The service side of a machine cabinet: it closes the side and carries the connections.

- Opening: 710 wide, 504 high, between 30 mm rails. Datum: its middle; x to the rear, y up (mm).
- Both rails take M5 screws at x = ±150, 15 behind the outer face. The weight rests on the lower rail.
- Recessed steel boxes with 1.2 mm walls are welded on behind, open to the outside. Outside sizes: 124 x 64 at (270, -198); 200 x 190 at (20, -68); 76 x 64 at (-20, 144) and (-305, 205).
- Fan: 88 bore, four M4 on an 82.5 square, at (237, -87).
- Cable grommet for a 46 hole at (85, 212).
- The mains inlet and main switch sit in these boxes, so the panel is earthed. M4 studs are welded to its back: one for the earth wire at (160, -110), and six for the mains cables' clips at (90, -213), (-60, -213), (-210, -213), (-305, -140), (-305, -40) and (-305, 60).
- Load: about 3 kg of fittings, and plugs pulled by hand.
- Indoors, in view. 100 a year.

This is a large cover with many openings, so I make it from 1.2 mm DC01 sheet, laser-cut and folded. It is powder coated after the boxes and studs are welded on. The studs are masked, because paint on the earth stud would insulate the panel from its earth wire.

Flanges 25 mm deep on all four sides stiffen the sheet and give the screws a face on the rails. The panel is 709 x 503 mm, 1 mm less than the opening each way, for paint and the scatter of the bends. It is placed 0.5 mm low so that it stands on the lower rail, and the gap at the top is packed at the screws. Four 5.5 mm holes lie at ±150 mm.

Each box opening is 3.6 mm smaller than the box's outside. The 1.2 mm walls then land wholly on the back of the sheet, 0.6 mm in from the cut edge, and the weld doesn't show from outside.

The fan has an 88 mm hole with four of 4.5 mm, and the grommet one of 46 mm.

The part in CadQuery (millimetres):

```python
"""Left panel."""

import cadquery as cq

DEPTH = 850
PROFILE = 30  # 30 series, slot 8
CORNER_R = 40
CASTOR_H = 100
FOOT_T = 8
TABLE_TOP, TABLE_T = 680, 8
FRAME_LOW, FRAME_TOP = CASTOR_H + FOOT_T, TABLE_TOP - TABLE_T
POST_L = FRAME_TOP - FRAME_LOW
POST_Y = DEPTH / 2 - CORNER_R
SIDE_RAIL = 2 * (POST_Y - PROFILE)
OPENING_H = POST_L - 2 * PROFILE
SHEET, PANEL_DEEP, PANEL_SCREW = 1.2, 25, 150
PANEL_PLAY = 1  # a folded, painted panel is this much narrower and lower than its opening
FAN_AT = (237, -87)
FAN_PITCH = 82.5
FAN_BORE = 88
INLET_AT = (270, -198)
INLET_POCKET = (124, 64, 30)
AIR_AT = (20, -68)
AIR_POCKET = (200, 190, 70)
SOCKET_AT = (-20, 144)
SWITCH_AT = (-305, 205)
SMALL_POCKET = (76, 64, 30)
GROMMET_AT = (85, 212)
GROMMET_HOLE = 46
CLEARANCE = {4: 4.5, 5: 5.5}


def channel(width, span, deep, thick):
    """A sheet on z = 0 with a flange along each side, bent about Y; outside sizes."""
    outside = (
        cq.Workplane()
        .box(width, span, deep, centered=(True, True, False))
        .edges("|Y and <Z")
        .fillet(2 * thick)
    )
    inside = (
        cq.Workplane(origin=(0, 0, thick))
        .box(width - 2 * thick, span, deep, centered=(True, True, False))
        .edges("|Y and <Z")
        .fillet(thick)
    )
    return outside.cut(inside)


def tray(width, height, deep, thick):
    """A sheet on z = 0 with four flanges; outside sizes."""
    sides = channel(width, height - 4 * thick, deep, thick)
    ends = channel(height, width - 4 * thick, deep, thick).rotate((0, 0, 0), (0, 0, 1), 90)
    return sides.union(ends)


def make_panel(width):
    """About the middle of its opening; it stands on the lower rail."""
    height = OPENING_H - PANEL_PLAY
    screws = (
        cq.Workplane("XZ")
        .pushPoints([(-PANEL_SCREW, PROFILE / 2), (PANEL_SCREW, PROFILE / 2)])
        .circle(CLEARANCE[5] / 2)
        .extrude(height, both=True)
    )
    folded = tray(width - PANEL_PLAY, height, PANEL_DEEP, SHEET).cut(screws)
    return folded.translate((0, -PANEL_PLAY / 2, 0))


panel = make_panel(SIDE_RAIL)

for at, (width, height, _) in ((INLET_AT, INLET_POCKET), (AIR_AT, AIR_POCKET), (SOCKET_AT, SMALL_POCKET), (SWITCH_AT, SMALL_POCKET)):
    window = (
        cq.Workplane(origin=(*at, 0))
        .box(width - 3 * SHEET, height - 3 * SHEET, SHEET, centered=(True, True, False))
        .edges("|Z")
        .fillet(2)
    )
    panel = panel.cut(window)

fan = (
    cq.Workplane(origin=(*FAN_AT, 0))
    .circle(FAN_BORE / 2)
    .rarray(FAN_PITCH, FAN_PITCH, 2, 2)
    .circle(CLEARANCE[4] / 2)
    .extrude(SHEET)
)
grommet = cq.Workplane(origin=(*GROMMET_AT, 0)).circle(GROMMET_HOLE / 2).extrude(SHEET)

result = panel.cut(fan).cut(grommet)
```
